Two of these lift a 152 g quadcopter together with two of the opposite hand. This one turns anticlockwise seen from above, and owners must be able to tell it apart by a mark.

Take the upper bearing's top face as zero. The steel shaft is 2.47 mm across up to 3.7 mm, then a hexagon of 2.1 mm across flats up to 9.2 mm, with a hollow for an M1.4 × 4 screw whose head is 2.5 mm wide. A decorative cap, 9.5 mm outside with a 7.6 mm bore 2 mm deep, is to be pushed on over the screw and pulled off by hand. A motor housing, 11.2 mm across and centred 12.6 mm from the shaft, rises to −0.7 mm. The next rotor's shaft is 132 mm away, with an equal propeller.

Each gives 0.37 N in hover and 0.7 N at 5,500 rpm. It will hit walls and furniture. We need 200,000 a year.

Equal neighbours 132 mm apart allow a radius just under 66 mm. I take 64 mm, since a larger disc hovers on less power. It is moulded in polypropylene, which bends at a strike where a stiffer plastic would chip.

Three blades are about 19 mm wide near the root and 11.5 mm at the tip. Their pitch falls from about 21° to 16°, and they thin outward to lighten the tips. Edges are 0.7 mm, as thin as polypropylene fills. At full thrust each blade bends where it meets the hub: 0.23 N × 40 mm / 2.5 mm³ is only about 4 MPa.

The hub is a 9.6 mm shell round a central boss. A hexagonal socket takes the torque over 5 mm, so the screw only holds the propeller down, through a 1.2 mm roof. The boss ends 0.2 mm above the bearing.

A 7.4 mm spigot carries three narrow lands for the cap, which grip by 0.08 mm and still let it come off. A raised ring with one pip marks the hand.

CAD program (CadQuery, mm):

```python
"""Propeller A. Turns anticlockwise, seen from above.

The z axis is the shaft's, pointing up; the upper bearing's top face, zero in the brief, lies at z = 19 (TUBE_TOP).
"""

import math
import cadquery as cq

PROP_R, BLADES = 64, 3
WALL = 0.92
DRAFT = 0.75
SLOPE = math.tan(math.radians(DRAFT))
BLADE_MARK_AT = (12.5, -1.5)
BLADE_MARK = 3.6
MARK_H = 0.2
TUBE_TOP = 19
END_PLAY = 0.4
SHAFT_D = 2.5
SHAFT_TOP = 28.2
KEY_FLATS, KEY_L = 2.1, 5.5  # the hexagon that drives the propeller
PROP_THREAD = 1.4
HUB_D = 9.6
HUB_TOP = 29.4
HUB_WAIST = 28.2
HUB_SKIRT = 21.5
SPIGOT_D = 7.4
SPIGOT_H = 2
CAP_BORE = 7.6
CAP_GRIP = 0.08
CAP_LAND = 1.2
LEADING = 4
BLADE = [(2, LEADING), (PROP_R, LEADING), (PROP_R, -7.5), (14.5, -15.3), (8.5, -7.5), (2, -3)]
BLADE_SECTIONS = [  # radius, trailing edge (y, z), leading edge z, camber, thickness
    (0, (-18.3, 20), 28.9, 1.1, 1.9),
    (24, (-14.5, 22.2), 29, 1.0, 1.0),
    (66, (-7.8, 26), 29.5, 0.5, 0.8),
]
BLADE_EDGE = 0.7  # as thin as polypropylene fills


def peg(z0, z1, d, slope=SLOPE):
    """A boss or core pin, d across at z0 and drafted toward z1."""
    high = abs(z1 - z0)
    foot, direction = cq.Vector(0, 0, z0), cq.Vector(0, 0, z1 - z0)
    if slope:
        solid = cq.Solid.makeCone(d / 2, d / 2 - high * slope, high, foot, direction)
    else:
        solid = cq.Solid.makeCylinder(d / 2, high, foot, direction)
    return cq.Workplane(obj=solid)


def hand_mark(d, pips):
    """A ring round one pip (propeller A) or two (B)."""
    return (
        cq.Sketch()
        .circle(d / 2)
        .circle(0.39 * d, mode="s")
        .rarray(0.32 * d, 1, pips, 1)
        .circle(0.11 * d)
        .reset()
    )


def blade_section(radius, trailing, leading_z, camber, thickness):
    """The outline of a blade's section."""
    (y0, z0), (y1, z1) = (LEADING + 0.5, leading_z), trailing
    y_mid, z_mid = (y0 + y1) / 2, (z0 + z1) / 2 + camber
    lift = BLADE_EDGE / 2
    return (
        cq.Workplane("YZ", origin=(radius, 0, 0))
        .moveTo(y0, z0 + lift)
        .threePointArc((y_mid, z_mid + thickness / 2), (y1, z1 + lift))
        .lineTo(y1, z1 - lift)
        .threePointArc((y_mid, z_mid - thickness / 2), (y0, z0 - lift))
        .close()
        .val()
    )


def blade_plan():
    outline = BLADE[::-1]
    plan = cq.Sketch().polygon(outline + outline[:1])
    for corner, radius in zip(BLADE[1:5], (2, 2.5, 1.8, 14)):
        plan = plan.vertices(cq.selectors.NearestToPointSelector((*corner, 0))).fillet(radius).reset()
    return plan


def anticlockwise_propeller(pips):
    blade = cq.Workplane(obj=cq.Solid.makeLoft([blade_section(*row) for row in BLADE_SECTIONS]))
    blade = blade.intersect(cq.Workplane("XY").placeSketch(blade_plan()).extrude(40))
    mark = (
        cq.Workplane("XY", origin=(*BLADE_MARK_AT, 0))
        .placeSketch(hand_mark(BLADE_MARK, pips))
        .extrude(40)
        .intersect(blade.translate((0, 0, MARK_H)))
    )
    boss_foot, key_foot = TUBE_TOP + END_PLAY / 2, SHAFT_TOP - KEY_L + 0.5

    propeller = peg(HUB_WAIST, HUB_TOP, HUB_D, 2 * SLOPE).union(peg(HUB_WAIST, HUB_SKIRT, HUB_D, 2 * SLOPE))
    for i in range(BLADES):
        propeller = propeller.union(blade.rotate((0, 0, 0), (0, 0, 1), i * 360 / BLADES))
    propeller = (
        propeller.union(mark)
        .cut(peg(HUB_SKIRT, SHAFT_TOP, HUB_D - 2 * WALL, 2 * SLOPE))
        .union(peg(SHAFT_TOP, boss_foot, SHAFT_D + 2.2, 2 * SLOPE))
    )

    ring = (
        cq.Workplane("XY", origin=(0, 0, HUB_TOP))
        .circle((CAP_BORE + CAP_GRIP) / 2)
        .circle(SPIGOT_D / 2 - 1.3)
        .extrude(SPIGOT_H)
    )
    spigot = (
        cq.Workplane("XY", origin=(0, 0, HUB_TOP))
        .circle(SPIGOT_D / 2)
        .extrude(SPIGOT_H)
        .polarArray(SPIGOT_D / 2, 60, 360, 3)
        .rect(1, CAP_LAND)
        .extrude(SPIGOT_H)
        .intersect(ring)
    )
    tip = HUB_TOP + SPIGOT_H
    lead_in = peg(tip, tip - 0.5, HUB_D, 0).cut(peg(tip, tip - 0.5, SPIGOT_D - 0.5, -1))
    propeller = propeller.union(spigot).cut(lead_in)

    key = (
        cq.Workplane("XY", origin=(0, 0, key_foot))
        .polygon(6, (KEY_FLATS + 0.02) / math.cos(math.radians(30)))
        .extrude(SHAFT_TOP - key_foot)
    )
    return (
        propeller.cut(key)
        .cut(peg(boss_foot, key_foot, SHAFT_D, 0))
        .cut(peg(boss_foot, boss_foot + 0.3, SHAFT_D + 0.6, 1))
        .cut(peg(SHAFT_TOP, HUB_TOP, PROP_THREAD + 0.2, 0))
    )


result = anticlockwise_propeller(1)
```
